Inside the grip of a pellet implant gun, a lever multiplies the trigger's short travel into a 60 mm plunger stroke. Please design it. Datum: centre of its 4 mm pivot pin, x toward the upper joint, y to the left of that, in mm.

- Upper link: rivet with a 3 mm shank at (61, 0).
- Lower link: the same rivet at (−17.0, 8.9).
- Return spring: 3 mm pin, driven in, at (21.5, 5); pulls 28 N, 5 mm to one side of the lever.
- Frame: guide faces 2.5 apart hold the lever in its plane. At rest the grip's wall bulges toward it, as a round of radius 16.5 about (42, 14.5).

It turns 61°. At worst, at full travel, the upper link presses on its joint with 90 N, back toward the pivot and 31° off the arm, toward +y. The lower link then gives 174 N. Damp, unsealed, no lubrication. 10,000 a year.

The 2.5 mm between the guide faces settles the thickness: 2 mm strip, with 0.25 mm play a side. A flat lever with four holes is a blanking job, so I pierce and blank it from S355 and zinc plate it against damp.

The straight line from pivot to upper joint would run into the grip's wall at rest. The long arm therefore dips round the bulge, about 1 mm clear of it. That dip is the weakest place, 7.1 mm deep at its bottom. The 90 N load puts about 1.4 N·m on it: 1,400 / (2 × 7.1² / 6) = 83 MPa, plus about 5 MPa of direct compression, far below 355 MPa.

Round the pivot the lever is about 12 mm deep, since both arms' moments meet there. A hump carries the spring pin with at least 2 mm of metal round the hole. The pivot hole is 4.2 mm for free turning; the other three are 3 mm, to hold rivets and pin fast. Corners are rounded for the die.

The model, in FreeCAD:

```python
"""Lever."""

import FreeCAD as App
import Part
from FreeCAD import Vector
from math import cos, radians, sin

FULCRUM_D = 4
PUNCHED_PLAY = 0.2
LEVER_T, LONG_ARM, SHORT_ARM, SHORT_ARM_ANGLE = 2, 61, 19.2, 152.5
SPRING_EYE = (21.5, 5)
SPRING_PIN_D = 3
LEVER_OUTLINE = [(65, 6.7, 3.8), (43, -4.6, 18), (29, 0.7, 6), (22, 10.4, 4), (0, 5.5, 10), (-18.8, 14.8, 4), (-22.8, 6.8, 4),
                 (0, -6.5, 12), (42, -10.6, 25), (65, -2.7, 3.8)]
RIVET_D = 3


def polar(length, angle, start=(0, 0)):
    return (start[0] + length * cos(radians(angle)), start[1] + length * sin(radians(angle)))


LEVER_HOLES = [((0, 0), FULCRUM_D + PUNCHED_PLAY), ((LONG_ARM, 0), RIVET_D), (polar(SHORT_ARM, SHORT_ARM_ANGLE), RIVET_D), (SPRING_EYE, SPRING_PIN_D)]

points = [Vector(x, y, 0) for x, y, radius in LEVER_OUTLINE]
result = Part.Face(Part.makePolygon(points + points[:1])).extrude(Vector(0, 0, LEVER_T))

for x, y, radius in LEVER_OUTLINE:
    middle = Vector(x, y, LEVER_T / 2)
    corner = min(result.Edges, key=lambda edge: edge.CenterOfMass.distanceToPoint(middle))
    result = result.makeFillet(radius, [corner])

for (x, y), diameter in LEVER_HOLES:
    result = result.cut(Part.makeCylinder(diameter / 2, LEVER_T + 2, Vector(x, y, -1)))

Part.show(result)
```
